One folding blade for a drone rotor that turns anticlockwise seen from above; two make a propeller.
- Pivot: upright pin, 2.5 mm diameter, 5.7 mm from the rotor axis.
- Height free for the root: 2.7 mm, between hub and cover plate.
- The hub's neck, 5.2 mm across, stands on the rotor axis; the root must clear it while swinging from 101° back to 111° forward.
- Neighbouring rotor axis: 144 mm away, with a propeller of the same size.
- Thrust: 0.67 N from the pair at 7,800 rpm, and 0.45 N at 6,400 rpm for hover. Lower shaft power means longer flight.
- It will hit grass, furniture and fingers. Temperature 0 to 40 °C.
- Yearly need: 400,000.

A larger disc hovers on less power, and the neighbour limits its radius to under 72 mm. I stop at 63.5 mm, which leaves 17 mm between discs.

The material is PP, injection moulded: it is light and bends in a knock where a stiffer plastic would chip. It must be an impact copolymer, since plain homopolymer turns brittle near 0 °C. At about 0.7 g the blade pulls on its pin with 0.7 g × 0.031 m × (817 rad/s)² = 14 N, which also swings it straight.

The blade is widest, about 18 mm, at 14 mm from the pivot. Its twist falls from about 17° there to 10° near the tip, where the air meets it faster. Thickness goes from 1.9 mm at the root to 0.85 mm at the tip, and the edges are 0.75 mm thick so that they fill and are less sharp. They can still cut a finger: at 7,800 rpm the tip runs at 817 rad/s × 0.0635 m = 52 m/s. Hands must stay clear until the rotors stand still, and flight near people needs propeller guards.

The root is 2.4 mm high, with 0.15 mm free above and below, and its bore is 2.7 mm. A flat 2.6 mm from the pivot carries the gate; it stays 0.5 mm off the neck, so the gate's stub can't bind.

The model, in FreeCAD:

```python
"""CCW blade.

The origin lies on the pivot's axis, and the rotor's axis is at x = -5.7. Heights count from the ground
under the drone's feet: the hub's top is at z = 55.2 and the cover plate's underside at 57.9.
"""

import math
import FreeCAD as App
import Part
from FreeCAD import Vector

DRAFT = 1.0  # walls
BOSS_DRAFT = 0.6  # bosses, ribs and cores
PROP_D, BLADE_PIVOT, BLADE_PIN, BLADE_ROOT_R, BLADE_EDGE = 127, 5.7, 2.5, 2.9, 0.75
BLADE_Z = (55.35, 57.75)
BLADE_FLAT = 2.6  # from the pivot to a flat on the root, which keeps the gate's stub off the hub's neck
BLADE = [(1.5, 2.3, 56.7, -2.3, 56.5, 1.9, 0), (5, 3.7, 57.0, -5, 55.9, 1.7, 0.2), (9, 4.8, 57.5, -9.4, 53.9, 1.5, 0.7), (14, 5.3, 57.8, -12, 52.4, 1.35, 1.0),
         (22, 5.5, 58.0, -11.2, 52.8, 1.25, 1.0), (34, 5.2, 58.1, -8.6, 54.3, 1.1, 0.8), (46, 4.4, 58.3, -6.2, 55.8, 0.95, 0.5), (53.5, 3.6, 58.3, -4.6, 56.8, 0.9, 0.3),
         (PROP_D / 2 - BLADE_PIVOT - 0.1, 1.8, 58.0, -3.4, 57.2, 0.85, 0.15)]  # station, y and z of the leading and the trailing edge, thickness, camber


def block(x0, x1, y0, y1, z0, z1):
    return Part.makeBox(x1 - x0, y1 - y0, z1 - z0, Vector(x0, y0, z0))


def post(at, root, tip, d, draft=BOSS_DRAFT):
    """A boss or a core pin along z, d across at its tip."""
    high = abs(tip - root)
    return Part.makeCone(d / 2 + high * math.tan(math.radians(draft)), d / 2, high, Vector(*at, root), Vector(0, 0, tip - root))


def bore(at, mouth, end, d):
    """A cored hole along z, d across at its end, with a lead-in at its mouth."""
    wide = d + 2 * abs(end - mouth) * math.tan(math.radians(BOSS_DRAFT))
    return post(at, mouth, end, d).fuse(post(at, mouth, mouth + math.copysign(0.3, end - mouth), wide - 0.02, 35))


def blade_line(row, side):
    """Points from the leading to the trailing edge: on the back (1), the camber line (0) or the face (-1)."""
    x, y0, z0, y1, z1, thick, camber = row
    return [Vector(x, y0 + (y1 - y0) * t, z0 + (z1 - z0) * t + 4 * camber * t * (1 - t) + side * (BLADE_EDGE + (thick - BLADE_EDGE) * full) / 2)
            for t, full in ((0, 0), (0.12, 0.7), (0.35, 1), (0.68, 0.72), (1, 0))]


def spline(points):
    curve = Part.BSplineCurve()
    curve.interpolate(points)
    return curve.toShape()


def make_ccw_blade():
    sections = []
    for row in BLADE:
        back, face = blade_line(row, 1), blade_line(row, -1)
        sections.append(Part.Wire([spline(back), Part.makeLine(back[-1], face[-1]), spline(face[::-1]), Part.makeLine(face[0], back[0])]))
    blade = Part.makeLoft(sections, True, False, False, 8)
    # the root's seam is turned to -x, where the flat cuts it away
    root = post((0, 0), BLADE_Z[0], BLADE_Z[1], 2 * BLADE_ROOT_R - 0.1, DRAFT).rotated(Vector(0, 0, 0), Vector(0, 0, 1), 180)
    blade = blade.fuse(root)
    blade = blade.cut(bore((0, 0), *BLADE_Z, BLADE_PIN + 0.2))
    return blade.cut(block(-BLADE_ROOT_R, -BLADE_FLAT, -BLADE_ROOT_R, BLADE_ROOT_R, *BLADE_Z))


result = make_ccw_blade()
Part.show(result)
```
